The battery and payload of a quadcopter are strapped onto its roof. Design that roof plate, using x, y in mm from the aircraft's centre, with the nose towards -y.

- It rests on seven 5 mm posts with M3 threads: (±11, ±29.5), (0, -59) and (±11, 79).
- It holds down two camera side plates, 2 mm thick, at x = ±10.5. Each has square tabs 6 mm long and 2 mm high at y = -74 and -62.
- Straps are 20 mm wide and pass round the load from side to side.
- Two 4.2 mm battery leads rise side by side at y = 78, and together are 8.5 mm wide.
- The load weighs 36 N, and presses with 83 N at full thrust.
- Straps and leads rub on the plate's edge.
- Quantity: 5,000 a year.

Seven post tops in one plane call for a flat plate, so I route it from 2 mm phenolic laminate, 164 mm long and 34 mm wide.

The hardest case puts all 83 N midway between the middle posts, which are 59 mm apart. The moment is 83 x 59 / 4 = 1,220 N mm. At the waist 24.5 mm of width is left beside the centre slot, so the stress is 1,220 / (24.5 x 2² / 6) = 75 MPa, and the chamfered rim adds about 1 MPa. The sheet takes about 100 MPa. That is a thin margin, and one more reason to cut flying frames from carbon-epoxy.

Four slots of 21 x 3 mm take the straps, and four more along the middle lighten the plate. A rounded notch in the tail lets the leads up. The rim is chamfered 0.4 mm on both faces, so that it cuts neither straps nor leads. The straps also bend round the edges of their slots, where square edges could saw through a strap and drop the load. So all four strap slots are chamfered 0.4 mm on both faces too, and wear there is still to be tested. These chamfers lie clear of the waist and leave its stress as it is. The tab slots have 0.1 mm of play and relieved corners.

CAD program (FreeCAD, mm):

```python
"""Top plate."""

import math

import FreeCAD as App
import Part
from FreeCAD import Vector

SIDES = (1, -1)
M3_CLEAR = 3.2
TOP_T = 2
CAMERA_PLATE_T = 2
STANDOFF_X, STANDOFF_MID_Y, STANDOFF_REAR_Y, STANDOFF_FRONT_Y = 11, 29.5, 79, -59
MID_STANDOFFS = [(s * STANDOFF_X, y) for y in (STANDOFF_MID_Y, -STANDOFF_MID_Y) for s in SIDES]
PLAIN_STANDOFFS, REAR_STANDOFFS = MID_STANDOFFS + [(0, STANDOFF_FRONT_Y)], [(s * STANDOFF_X, STANDOFF_REAR_Y) for s in SIDES]
STANDOFFS = REAR_STANDOFFS + PLAIN_STANDOFFS
TOP_HALF = [(4, -78.5, 8), (8.5, -81, 2), (12.5, -81, 2), (14.5, -77, 2), (14.7, -74.5, 2), (16.8, -72, 2), (15.7, -58, 2), (13.3, -55, 2),
            (13.3, -34, 2), (15.2, -31.5, 2), (17, -4, 1.5), (14.5, -2, 1.5), (14.5, 2, 1.5), (17, 4, 1.5), (15.2, 31.5, 2), (13.3, 34, 2),
            (13.3, 54, 2), (15.7, 57, 2), (16.8, 76, 2), (13.5, 83, 2), (7.8, 83, 2), (5.5, 74.5, 5)]
TOP_SLOTS = [(0, -33.5, 17, 5.5), (0, 1, 14, 4.5), (0, 28.5, 15, 4.5), (0, 55, 20, 5.5)]
STRAP_SLOTS = [(s * STANDOFF_X, t * 15.5, 21, 3) for s in SIDES for t in SIDES]  # for 20 mm battery straps
TOP_EDGE = 0.4  # the rim and the strap slots are chamfered on both faces, so that they cut neither battery leads nor straps
CAMERA_W = 19
CAMERA_PLATE_X = (CAMERA_W + CAMERA_PLATE_T) / 2
TABS_Y = (-74, -62)
TAB_L = 6
TAB_PLAY = 0.1
DOG_BONE_R = 0.8
TABS = [(s * CAMERA_PLATE_X, y) for s in SIDES for y in TABS_Y]


def line(a, b):
    return Part.LineSegment(a, b).toShape()


def arc(a, b, c):
    return Part.Arc(a, b, c).toShape()


def outline(corners):
    """A face from corners given as x, y and radius."""
    points = [Vector(x, y, 0) for x, y, r in corners]
    arcs = []
    for i, (x, y, r) in enumerate(corners):
        p = points[i]
        u = (points[i - 1] - p).normalize()
        v = (points[(i + 1) % len(points)] - p).normalize()
        half_angle = u.getAngle(v) / 2
        setback = r / math.tan(half_angle)
        middle = p + (u + v).normalize() * (r / math.sin(half_angle) - r)
        arcs.append((p + u * setback, middle, p + v * setback))
    edges = []
    for i, points_on_arc in enumerate(arcs):
        edges.append(line(arcs[i - 1][2], points_on_arc[0]))
        edges.append(arc(*points_on_arc))
    return Part.Face(Part.Wire(edges))


def both_sides(half):
    return half + [(-x, y, r) for x, y, r in reversed(half)]


def slots(rows):
    """Slots along y, from x, y, length and width."""
    faces = []
    for x, y, length, width in rows:
        r = width / 2
        low, high = y - length / 2 + r, y + length / 2 - r
        a, b = Vector(x + r, low, 0), Vector(x + r, high, 0)
        c, d = Vector(x - r, high, 0), Vector(x - r, low, 0)
        faces.append(Part.Face(Part.Wire([
            line(a, b),
            arc(b, Vector(x, high + r, 0), c),
            line(c, d),
            arc(d, Vector(x, low - r, 0), a),
        ])))
    return faces


def tab_slot():
    """Its corners are relieved sideways, so that a square tab bears on both ends."""
    width, length = CAMERA_PLATE_T + TAB_PLAY, TAB_L + TAB_PLAY
    x, y = width / 2, length / 2
    r = DOG_BONE_R
    a, b = Vector(x, -y, 0), Vector(x, -y + 2 * r, 0)
    c, d = Vector(x, y - 2 * r, 0), Vector(x, y, 0)
    e, f = Vector(-x, y, 0), Vector(-x, y - 2 * r, 0)
    g, h = Vector(-x, -y + 2 * r, 0), Vector(-x, -y, 0)
    return Part.Face(Part.Wire([
        arc(a, Vector(x + r, -y + r, 0), b),
        line(b, c),
        arc(c, Vector(x + r, y - r, 0), d),
        line(d, e),
        arc(e, Vector(-x - r, y - r, 0), f),
        line(f, g),
        arc(g, Vector(-x - r, -y + r, 0), h),
        line(h, a),
    ]))


def top_outline():
    return outline(both_sides(TOP_HALF))


tab = tab_slot()
up = Vector(0, 0, TOP_T)
plate = top_outline().extrude(up)
plate = plate.cut([s.extrude(up) for s in slots(STRAP_SLOTS)])  # cut before the chamfer, which takes their edges too
flat_edges = [e for e in plate.Edges if abs(e.Vertexes[0].Z - e.Vertexes[-1].Z) < 1e-6]
plate = plate.makeChamfer(TOP_EDGE, flat_edges)

cutters = [s.extrude(up) for s in slots(TOP_SLOTS)]
cutters += [tab.translated(Vector(x, y, 0)).extrude(up) for x, y in TABS]
cutters += [Part.makeCylinder(M3_CLEAR / 2, TOP_T, Vector(x, y, 0)) for x, y in STANDOFFS]
plate = plate.cut(cutters)

result = plate
Part.show(result)
```
